Each end of a pneumatic swivel's stroke is set by a screw that a hardened rack piston comes to rest against. Take the contact plane as datum: the piston's face is a flat ring from 8.6 to 13.2 mm diameter, and a 2 mm absorber rod strikes the centre first. The screw sits on the axis of the 14 mm bore in a cover whose M6 thread runs from 6.2 to 14.3 mm behind that plane; a 1.2 mm sealing washer and a 3 mm lock nut follow outside. Air must pass round the stop inside the bore. It can be fitted from inside before the cover goes on, but must be set from outside, by at least 0.3 mm either way. It holds 246 N at rest and up to 417 N in braking. Yearly need: 1,200.

The piston's face is hollow up to 8.6 mm, so an M6 end alone would slip into it. The screw therefore carries an 11 mm anvil, 2 mm thick. It leaves a 1.5 mm gap to the bore for air. With its edge chamfered it meets the piston between 8.6 and 10.4 mm, an area of 27 mm², so 246 N presses with 9 MPa. The rod strikes the middle, where the shank backs the anvil.

The anvil cannot pass the thread, so the screw goes in from inside and is turned by a 3 mm hexagon socket in its outer end. One turn moves it 1 mm. It is 30.5 mm long and stands 12 mm beyond the nut, which also lets a user shorten the swing.

Tempered 42CrMo4 resists the repeated contact. At the M6 core, 417 N gives about 23 MPa. The screw is turned and threaded from bar, broached and oiled.

CAD program (build123d, mm):

```python
"""Stop screw."""

from math import radians, tan
from typing import NamedTuple
from build123d import *

LEAD_IN = 0.3
STOP_SCREW_L = 30.5
ANVIL_D = 11
ANVIL_T = 2
STOP_KEY, STOP_KEY_DEPTH = 3, 3.5
POINT_ANGLE = 118


class Drilling(NamedTuple):
    """A hole from its mouth along a direction. Depths are to the end of the full diameter."""
    at: tuple
    along: tuple
    d: float
    depth: float
    thread: float = 0
    thread_depth: float = 0
    flat: bool = False


def drill(holes):
    """Cuts the holes from the piece that is being built."""
    foot = (Align.CENTER, Align.CENTER, Align.MIN)
    for hole in holes:
        mouth = Plane(origin=hole.at, z_dir=hole.along)
        with Locations(mouth):
            Cylinder(hole.d / 2, hole.depth, align=foot, mode=Mode.SUBTRACT)
            if hole.thread:
                Cylinder(hole.thread / 2, hole.thread_depth, align=foot, mode=Mode.SUBTRACT)
        if not hole.flat:
            with Locations(mouth.offset(hole.depth)):
                Cone(hole.d / 2, 0, hole.d / 2 / tan(radians(POINT_ANGLE / 2)), align=foot, mode=Mode.SUBTRACT)


def half_section(points):
    """The sketch of a turned shape about Z, from (diameter, z) corners."""
    with BuildSketch(Plane.XZ) as sketch:
        Polygon(*[(d / 2, z) for d, z in points], align=None)
    return sketch.sketch


MZ = (0, 0, -1)


def stop_screw_outline():
    """From the anvil's face at z = 0 to the threaded end."""
    c = LEAD_IN
    return [(ANVIL_D - 2 * c, 0), (ANVIL_D, c), (ANVIL_D, ANVIL_T), (6, ANVIL_T), (6, STOP_SCREW_L - 2 * c), (6 - 4 * c, STOP_SCREW_L)]


STOP_KEY_HOLE = Drilling((0, 0, STOP_SCREW_L), MZ, STOP_KEY, STOP_KEY_DEPTH + 1)


def hexagon(z, flats, high, mode=Mode.ADD):
    with BuildPart(mode=Mode.PRIVATE) as prism:
        with BuildSketch(Plane.XY.offset(z)):
            RegularPolygon(flats / 2, 6, major_radius=False)
        extrude(amount=high)
        if mode == Mode.ADD:
            c = flats / 16
            revolve(half_section([(0, z), (flats, z), (1.2 * flats, z + c), (1.2 * flats, z + high - c), (flats, z + high), (0, z + high)]), Axis.Z, mode=Mode.INTERSECT)
    add(prism.part, mode=mode)


with BuildPart() as part:
    revolve(half_section([(0, 0), *stop_screw_outline(), (0, STOP_SCREW_L)]), Axis.Z)
    drill([STOP_KEY_HOLE])
    hexagon(STOP_SCREW_L - STOP_KEY_DEPTH, STOP_KEY, STOP_KEY_DEPTH, Mode.SUBTRACT)

result = part.part
```
